Between a robot's elbow joint and its forearm a hollow piece turns the line of the arm by 90° and carries the cables inside.
- Face A lies at the origin and looks along +z. It takes a 105.9 mm flange, sunk 2.5 mm, with ten M4 bolts on a 92 mm circle, the first 18° from +x.
- Face B is centred at x = 60, z = -55.8 and looks along +x. It takes a 96.9 mm flange, sunk 2.5 mm, with ten M4 bolts on an 84 mm circle, the first toward -z.
- Each bolt reaches 7.2 mm below the sunk face.
- Each rim needs a notch for a locating screw, 2 mm wide and 1.8 mm deep: at 80° from +x on A, at 98° from -z on B, both toward +y.
- Free way for cables: at least 70 mm at both faces.
- Peak moment 150 N m in any direction.
- Indoor workshop, visible surface.
- 2,000 a year.

A hollow bend between two round faces suits casting: A356 in a gravity die, with one sand core for the inside. At 2,000 a year the die pays. Only the two ends are milled, and the rest is powder-coated.

The outside is lofted through seven round sections, from 109 mm at face A to 100 mm at face B. The bend turns about a point 60 mm from A's centre, which leaves 5.5 mm on the inside of the curve at face A and 5.1 mm at the next section, the tightest.

The wall is 4 mm. At the smaller end, 100 mm outside and 92 inside, 150 N m gives 150,000/27,800 = 5.4 MPa nominal, so castability and stiffness set the wall, not strength.

Behind each recess the wall thickens to a ring 7 mm deep, which gives the M4 threads 1.75 diameters. The openings in the rings are 82 and 74 mm. The recesses have 0.05 mm of play a side, so they centre both flanges.

The model, in build123d:

```python
"""Elbow. LARGE, SMALL and the heights worked out from them belong to the arm's joints; of these only LARGE.axis shapes this piece."""

from collections import namedtuple
from math import cos, pi
from types import SimpleNamespace as Sizes
from build123d import *

ELBOW_OFFSET = 131.2
PILOT = 2.5  # depth of the recess that centres a keyhole flange
PORT_RING = 7  # thickness of the tapped ring behind it
BAND = 1.5  # width of the rim round each recess
NIP = 0.15
WAVE_WASHER = 0.6
BIG = Sizes(r=54.5, ring=12, flange=6, gap=4.5, bolts=10, m=4, bolt=14, washer=0.8, bolt_r=46, eye=9, twist=12, open_r=41, align=80)
MID = Sizes(r=50, ring=12, flange=6, gap=4.5, bolts=10, m=4, bolt=14, washer=0.8, bolt_r=42, eye=9, twist=12, open_r=37, align=98)
SLIM = Sizes(r=37.5, ring=7.5, flange=4, gap=3, bolts=8, m=3, bolt=10, washer=0.5, bolt_r=31, eye=7.2, twist=14, open_r=26.5, align=9)
ALIGN = Sizes(m=2, length=6, sunk=0.7, notch=1.8)  # the alignment screw, its axis below the rim, and the depth of its notch there
LARGE_SUPPLY = Sizes(poles=2, pitch=5, w=10.2, h=5.2, long=(9, 16), hole=1.6, amps=20)
LARGE_PHASES = Sizes(poles=3, pitch=4, w=13.2, h=5.2, long=(9, 16), hole=1.6, amps=20)
SMALL_SUPPLY = Sizes(poles=2, pitch=2.2, w=4.8, h=2, long=(6, 7.5), hole=1, amps=6.5)
SMALL_PHASES = Sizes(poles=3, pitch=2.2, w=7, h=2, long=(6, 7.5), hole=1, amps=6.5)
LARGE = Sizes(
    name="Large", end=BIG, r=58.5, axis=75.4, seam=112, top=144.4, blend=8, crown=450, tilt=5, edge=9, taper=3,
    wall=4, floor=26, barrel_r=46.5, post=0, post_r=48.5, post_m=4, pin_r=47, star_r=44.5, wire_r=50.5, wire=24, board_r=53, inlet=(-36, 7),
    cross=(60, 90, 13), cross_pitch=74.2, clamp_r=48.25, clamp=4, clamp_screws=16, clamp_screw=12, out_seal=(70, 78, 5), hub=3, dish=(19, 4),
    m=4, flange_screws=(16, 24.5, 20), dowel=(4, 10, 17.5), tube=(16, 13), wire_way=12,
    gear=25, spline=(85, 10), spline_screws=(12, 37.5, 18), teeth_d=63.5, cup=21.8, boss=(40, 20, 5.3), cup_screws=(8, 15, 16), washer=3,
    hatch=64, front_flange=3, front_screws=(4, 36.5, 10), front_m=3,
    in_seal=(24, 32, 4), bearing=(25, 37, 7), bearing_name="6805", nose=22, flats=20.5, clip=(21, 1.2), tail=23, tube_bearing=(15, 21, 4),
    stator=(85, 63, 13), heads=5.5, rim=2.2, rotor=51, code_r=(21, 17), plate_r=26,
    supply=LARGE_SUPPLY, phases=LARGE_PHASES, core=1.8, amps=18,
    rated=67, peak=150)
SMALL = Sizes(
    name="Small", end=SLIM, r=38.5, axis=53.6, seam=78.5, top=112, blend=5, crown=300, tilt=0, edge=7, taper=1.2,
    wall=3.5, floor=21, barrel_r=28.5, post=60, post_r=31, post_m=3, pin_r=29.5, star_r=27.2, wire_r=32, wire=20, board_r=34.5, inlet=(-20, 1),
    cross=(30, 55, 10), cross_pitch=42.1, clamp_r=31, clamp=3, clamp_screws=8, clamp_screw=8, out_seal=(40, 47, 4), hub=2, dish=(7.5, 3),
    m=3, flange_screws=(6, 11.5, 16), dowel=(2.5, 8, 12.3), tube=(9, 6), wire_way=5.5,
    gear=14, spline=(50, 6), spline_screws=(6, 22, 12), teeth_d=35.6, cup=18.5, boss=(23, 11, 3), cup_screws=(6, 8.5, 12), washer=2,
    hatch=36, front_flange=2.2, front_screws=(3, 20.8, 8), front_m=2.5,
    in_seal=(16, 22, 3), bearing=(17, 26, 5), bearing_name="6803", nose=15, flats=13.5, clip=(14.3, 1), tail=15, tube_bearing=(8, 12, 3.5),
    stator=(50, 35, 8), heads=4, rim=1.6, rotor=26, code_r=(15, 11), plate_r=15,
    supply=SMALL_SUPPLY, phases=SMALL_PHASES, core=1.4, amps=6,
    rated=7.8, peak=28)
SHIELD = 3
FRICTION_RING = 2.1
CODE_RING = 6.4
BOARD = 1.6
PLATE = 1
STANDOFFS = (15, 8, 5)  # shield to board, board to cover plate, cover plate to lid
PIN_COLLAR = 4.5
for j in (LARGE, SMALL):  # heights along the axis, from the output face
    j.room_r = j.r - j.wall
    j.cross_z = j.end.ring
    j.face_z = j.cross_z + NIP
    j.cup_z = j.cross_z + j.cross[2] + j.hub
    j.spline_z = j.cup_z + j.cup
    j.bulkhead_z = j.spline_z + j.spline[1]
    j.cam_z = j.bulkhead_z - 0.3
    j.seal_z = j.cam_z + 1
    j.front_z = j.seal_z + j.in_seal[2] + 1.1
    j.motor_floor = j.front_z + j.bearing[2] - 1
    j.ledge_z = j.motor_floor - j.front_flange
    j.stack_z = j.motor_floor + 1 + j.heads
    j.deck = j.stack_z + j.stator[2] + j.heads + j.bearing[2] - 3.5
    j.shield_z = j.deck + SHIELD
    j.rear_z = j.shield_z + 2 - WAVE_WASHER - j.bearing[2]
    j.star_z = j.shield_z + PIN_COLLAR + 0.5
    j.code_z = j.star_z + FRICTION_RING
    j.board_z = j.shield_z + STANDOFFS[0]
    j.board_top = j.board_z + BOARD
    j.plate_z = j.board_top + STANDOFFS[1]
    j.lid_z = j.plate_z + PLATE + STANDOFFS[2]
    j.pin = j.post + 60
    j.star_bore = j.tail + 1
    j.tube_bearing_z = j.code_z + CODE_RING - j.tube_bearing[2]
ELBOW_OUT, ELBOW_BACK, ELBOW_WALL = 60, ELBOW_OFFSET - LARGE.axis, 4
PITCH = {2: 0.4, 2.5: 0.45, 3: 0.5, 4: 0.7, 5: 0.8, 6: 1, 8: 1.25, 12: 1.75}
UP = (Align.CENTER, Align.CENTER, Align.MIN)
TO_X = Rot(0, 90, 0)
Bore = namedtuple("Bore", "at d depth kind through pitch sink", defaults=(0, None))  # at: the mouth, +z out of the piece


def tapped(places, d, depth, through=False, pitch=None):
    return [Bore(p, d, depth, "tap", through, pitch or PITCH[d]) for p in places]


def drill(holes):
    """Cuts the holes into the piece that is being built. A blind thread or reamed hole has its pilot hole below it."""
    tools = []
    for h in holes:
        r, end = h.d / 2, h.depth + 0.5 * h.through
        mouth = [(r, 0.2)] if not h.sink else [(h.sink[0] / 2, 0.2), (h.sink[0] / 2, -h.sink[1]), (r, -(h.sink[1] or h.sink[0] / 2 - r))]
        pilot, more = {"tap": (r - h.pitch / 2, 1.6 * h.pitch), "ream": (r - 0.1, 0.6), "drill": (r, 0)}[h.kind]
        floor = [(pilot, -end), (pilot, -end - more), (0, -end - more)] if more and not h.through else [(0, -end)]
        section = Face(Wire.make_polygon([(x, 0, z) for x, z in [(0, 0.2), *mouth, (r, -end), *floor]]))
        tools.append(h.at * Solid.revolve(section, 360, Axis.Z))
    add(tools, mode=Mode.SUBTRACT)


def outline(points):
    """A face through (x, y) corners. A third number breaks that corner: a chamfer if positive, a radius if negative."""
    with BuildSketch() as face:
        with BuildLine():
            Polyline(*[p[:2] for p in points], close=True)
        make_face()
        for x, y, size in (p for p in points if len(p) == 3):
            corner = face.vertices().sort_by_distance((x, y, 0))[0]
            if size > 0:
                chamfer(corner, size)
            else:
                fillet(corner, -size)
    return face.sketch


def spin(profile, mode=Mode.ADD):
    """Revolves (radius, z) corners about z."""
    revolve(Plane.XZ * outline(profile), Axis.Z, mode=mode)


def polar(r, angle, z=0):
    return Rot(0, 0, angle) * Pos(r, 0, z)


def circle_of(count, r, z=0, start=0, turn=Location()):
    return [polar(r, start + 360 * k / count, z) * turn for k in range(count)]


def coupling_bolts(c, z):
    return circle_of(c.bolts, c.bolt_r, z, 0 if c is MID else 180 / c.bolts)


def port_holes(c, face):
    return tapped([face * p for p in coupling_bolts(c, -PILOT)], c.m, PORT_RING, through=True)


def notch_rim(c, face=Location()):
    with Locations(face * polar(c.r, c.align, -ALIGN.notch)):
        Box(2 * BAND + 1, ALIGN.m, ALIGN.notch + 1, align=UP, mode=Mode.SUBTRACT)


def port_recess(c, face):
    """Centring recess and cable opening in a face that takes a keyhole flange."""
    r = c.r - BAND
    with BuildPart() as recess:
        spin([(0, 1), (r + 0.3, 1), (r + 0.3, 0), (r, -0.3), (r, -PILOT), (c.open_r, -PILOT), (c.open_r, -PILOT - PORT_RING - 0.1), (0, -PILOT - PORT_RING - 0.1)])
    add(face * recess.part, mode=Mode.SUBTRACT)
    notch_rim(c, face)


ELBOW_PORT = Pos(ELBOW_OUT, 0, -ELBOW_BACK) * TO_X


def elbow_bend(wall=0):
    """A quarter bend through seven round sections, from the joint's flange to the forearm's."""
    with BuildPart() as bend:
        for k in range(7):
            with BuildSketch(Pos(ELBOW_OUT, 0, 0) * Rot(0, -15 * k, 0) * Pos(-ELBOW_OUT + (ELBOW_OUT - ELBOW_BACK) * k / 6, 0, 0)):
                Circle(BIG.r - (BIG.r - MID.r) * (1 - cos(pi * k / 6)) / 2 - wall)
        loft()
        if wall:
            for face in (Location(), ELBOW_PORT):
                split(bisect_by=Plane(face).offset(-PILOT - PORT_RING), keep=Keep.BOTTOM)
    return bend.part


def elbow_holes():
    return [*port_holes(BIG, Location()), *port_holes(MID, ELBOW_PORT)]


with BuildPart() as elbow:
    add(elbow_bend())
    add(elbow_bend(ELBOW_WALL), mode=Mode.SUBTRACT)
    port_recess(BIG, Location())
    port_recess(MID, ELBOW_PORT)
    drill(elbow_holes())

result = elbow.part
```
